- Upper housing of a bench stereo microscope head; it carries the optics and two swinging eyepiece housings.
- Datum: lower shell's top rim, z = 0; x across, y back.
- Shell rim: D-shaped, radius 58, flat back at y = 56.5, corners 7. M3 screws from below at (0, -51), (±51, 49.5).
- Optics chassis: top face at z = 12.5; M3 at (±32, -33), (0, 44); 2 mm dowels at (±20, -33). Its prisms reach z = 37.4.
- Housing pivots: 23.96 mm journals along (±0.105, -0.703, 0.703) through (±25.5, -21.2, 41.7), where the outer 33 mm washer seats. The inner washer seats 7 mm deeper. On the outer one turns a 38 mm flange, with gear teeth that reach 26.9 mm inboard.
- Swing stops: a 2 mm dowel 17.8 mm outboard of each pivot.
- Cover plate on the 45-degree front: M2.5 at (0, -48.2, 14.3).
- Loads per pivot: 4 N·m tipping, 3 N·m at the stop.
- Dusty bench; whole head under 2 kg; 4,000 a year.

This is a hollow shape with sloping seats, needed 4,000 times a year under a weight limit, so I die cast it in aluminium and paint it. Walls are 3 mm and the roof 3.2 mm, with 1 degree of draft outside and 1.4 inside.

The pivots need more than a roof's thickness. Each gets a thick pad, cast with 0.5 mm of stock on both faces and machined to leave 7 mm between the washer seats. The 24 mm bore gives the journal 0.04 mm of clearance, and the wide seats, not the bore, take the 4 N·m.

Bosses for shell and chassis hang from the roof with 1.5 degrees of draft. The chassis bosses are spot-faced to one height, since they position the optics; the dowel holes there grip at 1.98 mm. The bottom edge overlaps the shell's rim by 1.5 mm with 0.2 to 0.3 mm of play all round, which makes dust turn a corner without needing a machined joint.

The model, in FreeCAD:

```python
"""Body. Here z = 0 is the lower shell's underside, 34.5 mm below the brief's datum."""

import FreeCAD as App
import Part
from FreeCAD import Vector
from math import asin, cos, radians, sin, tan

SIDES = (1, -1)  # right, left
STOCK = 0.5
PITCH = {2: 0.4, 2.5: 0.45, 3: 0.5}
PIN_HOLE = 1.98
LEAN, VIEW = 6, 45
FOCUS_Z = -152
BEND_Z, ARM = 55, 18.7  # height of the axis's bend, and from the chassis's prism to the eyepiece housing's rim
GLASS = 1.517
PRISM_APERTURE = 14
PRISM_Z = BEND_Z + PRISM_APERTURE / 2
SEAM = 34.5
SHELL_R = 58
SHELL_BACK = 56.5
SHELL_CORNER = 7
SHELL_SCREWS = [(0, -51), (51, 49.5), (-51, 49.5)]
BODY_R, BODY_RIM, BODY_DRAFT, BODY_EDGE, RIM_EDGE, FACE_H = 60.5, 33, 1, 4, 0.8, 29.7
BODY_BACK, BODY_CORNER, BODY_TOP, RIDGE_Y, RIDGE_R, TAIL_Z = 59, 9, 96, 20, 8, 56
BODY_WALL, ROOF_WALL, PAD_FLANK, REBATE_PLAY = 3, 3.2, 48, 0.3  # the shell's rim stands in a rebate of the body's
CHASSIS_Z, CHASSIS_T, CHASSIS_TAP, SHELL_TAP = 44, 3, 6, 7
CHASSIS_TOP = CHASSIS_Z + CHASSIS_T
CHASSIS_SCREWS, CHASSIS_DOWELS = [(32, -33), (-32, -33), (0, 44)], [(20, -33), (-20, -33)]
PIVOT_D = 24
SEAT = -5.5
BACK_SEAT = -12.5
SEAT_D = 39
BACK_SEAT_D = 34.5
SWING_PIN_R = 17.8
PLATE_SCREW = -38.5
PRISM_PATH = PRISM_APERTURE * (1 + 0.5 / cos(radians(VIEW)))
ENTRY_X = (PRISM_Z - FOCUS_Z) * tan(radians(LEAN))
EXIT_X = ENTRY_X + PRISM_PATH * tan(asin(sin(radians(LEAN)) / GLASS))


def location(x, y, z, axis=Vector(0, 0, 1), angle=0):
    return App.Placement(Vector(x, y, z), App.Rotation(axis, angle))


BEND = location(0, 0, BEND_Z, Vector(1, 0, 0), VIEW)


def eye(side):
    """A prism housing's frame: z along its pivot."""
    prism = location(side * EXIT_X, 0, PRISM_PATH - PRISM_APERTURE / 2, Vector(0, 1, 0), side * LEAN)
    return BEND * prism * location(0, 0, ARM)


FACE = BEND * location(0, 0, FACE_H)  # the body's sloping face


def peg(d, height, draft):
    """A cone from z = 0, d across there, that narrows by its draft."""
    end_r = d / 2 - abs(height) * tan(radians(draft))
    return Part.makeCone(d / 2, end_r, abs(height), Vector(0, 0, 0), Vector(0, 0, height))


def placed(tool, places):
    tools = []
    for place in places:
        copy = tool.copy()
        copy.Placement = place
        tools.append(copy)
    return tools


def pilot_depth(d, depth):
    return depth + 2 * PITCH[d]


def drilled(part, places, d, depth):
    drill = Part.makeCylinder(d / 2, depth, Vector(0, 0, 0), Vector(0, 0, -1))
    return part.cut(placed(drill, places))


def tapped(part, places, d, depth):
    part = drilled(part, places, d, depth)
    return drilled(part, places, d - PITCH[d], pilot_depth(d, depth))


def from_below(points, z):
    return [location(x, y, z, Vector(1, 0, 0), 180) for x, y in points]


def d_block(r, back, corner, height, draft):
    """A D-shaped block on the rim's plane, round in front, that narrows by its draft."""
    inward = height * tan(radians(draft))
    top = BODY_RIM + height
    x, y = r - corner, back - corner
    middle = [
        Vector(-r, 0, BODY_RIM),
        Vector(r, 0, BODY_RIM),
        Vector(r - inward, 0, top),
        Vector(inward - r, 0, top),
    ]
    rear = [
        Vector(-x, y, BODY_RIM),
        Vector(-x, back, BODY_RIM),
        Vector(-x, back - inward, top),
        Vector(-x, y, top),
    ]
    pieces = [
        Part.Face(Part.makePolygon(middle + middle[:1])).extrude(Vector(0, y, 0)),
        Part.Face(Part.makePolygon(rear + rear[:1])).extrude(Vector(2 * x, 0, 0)),
    ]
    for radius, cx, cy, start, sweep in (
        (r, 0, 0, 180, 180),
        (corner, x, y, 0, 90),
        (corner, -x, y, 90, 90),
    ):
        cone = Part.makeCone(radius, radius - inward, height, Vector(0, 0, 0), Vector(0, 0, 1), sweep)
        cone.Placement = location(cx, cy, BODY_RIM, Vector(0, 0, 1), start)
        pieces.append(cone)
    return pieces[0].fuse(pieces[1:]).removeSplitter()


def steepness(face):
    """The size of the z part of the normal at the face's middle."""
    u0, u1, v0, v1 = face.ParameterRange
    return abs(face.normalAt((u0 + u1) / 2, (v0 + v1) / 2).z)


def body_block(inset=0, roof=0, draft=BODY_DRAFT, edge=BODY_EDGE):
    tail = App.Placement(
        Vector(0, RIDGE_Y, BODY_TOP),
        App.Rotation(Vector(0, 0, 1), Vector(0, BODY_TOP - TAIL_Z, BODY_BACK - RIDGE_Y)),
    )
    block = d_block(
        BODY_R - inset, BODY_BACK - inset, BODY_CORNER - inset, BODY_TOP - BODY_RIM - roof, draft
    )
    above = Part.makeBox(300, 300, 100, Vector(-150, -150, -roof))
    for slope in (FACE, tail):
        block = block.cut(placed(above, [slope]))
    ridges = [
        e for e in block.Edges if e.CenterOfMass.z > BODY_TOP - roof - 0.01 and e.BoundBox.XLength > 1
    ]
    block = block.makeFillet(RIDGE_R - roof, ridges)
    walls = [e for f in block.Faces if steepness(f) < 0.1 for e in f.Edges]
    tops = [
        e
        for f in block.Faces
        if steepness(f) > 0.1 and f.CenterOfMass.z > BODY_RIM + 0.1
        for e in f.Edges
    ]
    return block.makeFillet(edge, [e for e in tops if any(e.isSame(w) for w in walls)])


room = body_block(BODY_WALL, ROOF_WALL, 1.4, 1.5)
for points, z in ((SHELL_SCREWS, SEAM), (CHASSIS_SCREWS + CHASSIS_DOWELS, CHASSIS_TOP - STOCK)):
    room = room.cut(placed(peg(6.2, BODY_TOP - z, -1.5), [location(x, y, z) for x, y in points]))
back_pads = [eye(side) * location(0, 0, BACK_SEAT - STOCK) for side in SIDES]
room = room.cut(placed(peg(BACK_SEAT_D - 1, 6.5, -PAD_FLANK), back_pads))
room = room.fuse(placed(peg(PIVOT_D - 2, 4, PAD_FLANK), back_pads)).removeSplitter()

pads = [eye(side) * location(0, 0, SEAT + STOCK) for side in SIDES]
rebate = d_block(
    SHELL_R + REBATE_PLAY, SHELL_BACK + REBATE_PLAY, SHELL_CORNER + REBATE_PLAY, SEAM - BODY_RIM, 3
)
body = body_block()
body = body.makeFillet(RIM_EDGE, [e for e in body.Edges if e.CenterOfMass.z < BODY_RIM + 0.01])
body = body.fuse(placed(peg(SEAT_D - 1, -4, -PAD_FLANK), pads)).removeSplitter()
body = body.cut(room).cut(rebate)


def swing_pin(side):
    return eye(side) * location(side * SWING_PIN_R, 0, SEAT)


body = drilled(body, from_below(CHASSIS_SCREWS + CHASSIS_DOWELS, CHASSIS_TOP - 1), 8, 1)
body = drilled(body, from_below(CHASSIS_DOWELS, CHASSIS_TOP), PIN_HOLE, CHASSIS_TAP)
body = tapped(body, from_below(CHASSIS_SCREWS, CHASSIS_TOP), 3, CHASSIS_TAP)
body = tapped(body, from_below(SHELL_SCREWS, SEAM), 3, SHELL_TAP)
for side in SIDES:
    body = drilled(body, [eye(side)], SEAT_D + 1, -SEAT)
    body = drilled(body, [eye(side)], PIVOT_D, -BACK_SEAT)
    body = drilled(body, [eye(side) * location(0, 0, BACK_SEAT)], BACK_SEAT_D, 2)
    body = drilled(body, [swing_pin(side)], PIN_HOLE, 9)
body = drilled(body, [FACE * location(0, PLATE_SCREW, 0)], 2.5, 6)

result = body.removeSplitter()
Part.show(result)
```
